Design the wheel that supports a rubber track beside its drive sprocket. One design serves both sides of the sprocket, turned round.

Datums are the axle and the track's middle plane. The track's inner face runs at radius 147.5 mm and reaches 65 mm from the middle. Its guide horns stand inward from that face and extend to 25.5 mm from the middle; they must pass the wheel. The hub offers a mating face at 33 mm, a 75.92 mm spigot and six M6 screws on a 95 mm circle.

Loads at the rim: 4,000 N radial when the laden robot drops off a kerb, and 600 N sideways from the horns in a turn. Expect grit and water. 240 a year. Our lathes stop at 250 mm diameter.

At 295 mm across, the wheel is beyond the lathes, so it is milled from 6061 plate on both sides. Hard anodising protects the rim from grit under the track.

The rim is 20 mm wide and starts 27 mm from the track's middle, 1.5 mm clear of the horns. Its wall is 10.5 mm thick. The web is 12 mm, and its inner face lies 6 mm in from the rim's edge, which brings it onto the hub's face.

Six spokes, 19 mm wide, line up with the six screws. One spoke alone carries 4,000 N at 4,000 / (19 × 12) = 18 MPa. The side push is harder: 600 N at 90 mm gives 54 N m, or 118 MPa if a single spoke took it all, about half of yield. The openings shed mud and weight, and their 12 mm corner radii suit a stout cutter. Edges that a hand meets are chamfered.

CAD program (FreeCAD, mm):

```python
"""Drive wheel. z runs along the axle, away from the sprocket; z = 0 is the rim's inner edge, 27 from the track's middle."""

import FreeCAD as App
import Part
from FreeCAD import Vector
from math import cos, radians, sin

CLEAR = {3: 3.4, 4: 4.5, 5: 5.5, 6: 6.6, 8: 9, 12: 12.5, 16: 18}
EDGE_BREAK = 0.5
WHEEL_R = 147.5
RIM_W = 20
WEB = (6, 18)
WHEEL_RECESS = 274
SPOKES = 6
HUB_CIRCLE = 95
HUB_SPIGOT = 76


def ring(diameter, count, start=0):
    return [(diameter / 2 * cos(radians(start + 360 * i / count)), diameter / 2 * sin(radians(start + 360 * i / count))) for i in range(count)]


def windows(inner, outer, count, spoke, radius):
    """The openings between a wheel's spokes; the first spoke lies along x."""
    shape = Part.makeCylinder(outer, RIM_W).cut(Part.makeCylinder(inner, RIM_W))
    for i in range(count):
        bar = Part.makeBox(outer, spoke, RIM_W, Vector(5, -spoke / 2, 0))
        bar.rotate(Vector(0, 0, 0), Vector(0, 0, 1), 360 * i / count)
        shape = shape.cut(bar)
    corners = [edge for edge in shape.Edges if edge.BoundBox.ZLength > RIM_W / 2]
    return shape.makeFillet(radius, corners)


def window_edges(piece, level):
    """The edges of the openings between a wheel's spokes."""
    return [edge for edge in piece.Edges if len(edge.Vertexes) == 2 and all(abs(v.Z - level) < 0.001 for v in edge.Vertexes)]


recess_r = WHEEL_RECESS / 2
spigot_r = HUB_SPIGOT / 2
profile = [
    (spigot_r + EDGE_BREAK, WEB[0]),
    (recess_r, WEB[0]),
    (recess_r, EDGE_BREAK),
    (recess_r + EDGE_BREAK, 0),
    (WHEEL_R - 2, 0),
    (WHEEL_R, 2),
    (WHEEL_R, RIM_W - 2),
    (WHEEL_R - 2, RIM_W),
    (recess_r + EDGE_BREAK, RIM_W),
    (recess_r, RIM_W - EDGE_BREAK),
    (recess_r, WEB[1]),
    (spigot_r + EDGE_BREAK, WEB[1]),
    (spigot_r, WEB[1] - EDGE_BREAK),
    (spigot_r, WEB[0] + EDGE_BREAK),
]
points = [Vector(r, 0, z) for r, z in profile]
wheel = Part.Face(Part.makePolygon(points + points[:1])).revolve(Vector(0, 0, 0), Vector(0, 0, 1), 360)

wheel = wheel.cut(windows(58, 127, SPOKES, 19, 12))
wheel = wheel.makeChamfer(2, window_edges(wheel, WEB[1]))
wheel = wheel.makeChamfer(EDGE_BREAK, window_edges(wheel, WEB[0]))

holes = [Part.makeCylinder(CLEAR[6] / 2, RIM_W, Vector(x, y, 0)) for x, y in ring(HUB_CIRCLE, SPOKES)]
wheel = wheel.cut(holes)

result = wheel
Part.show(result)
```
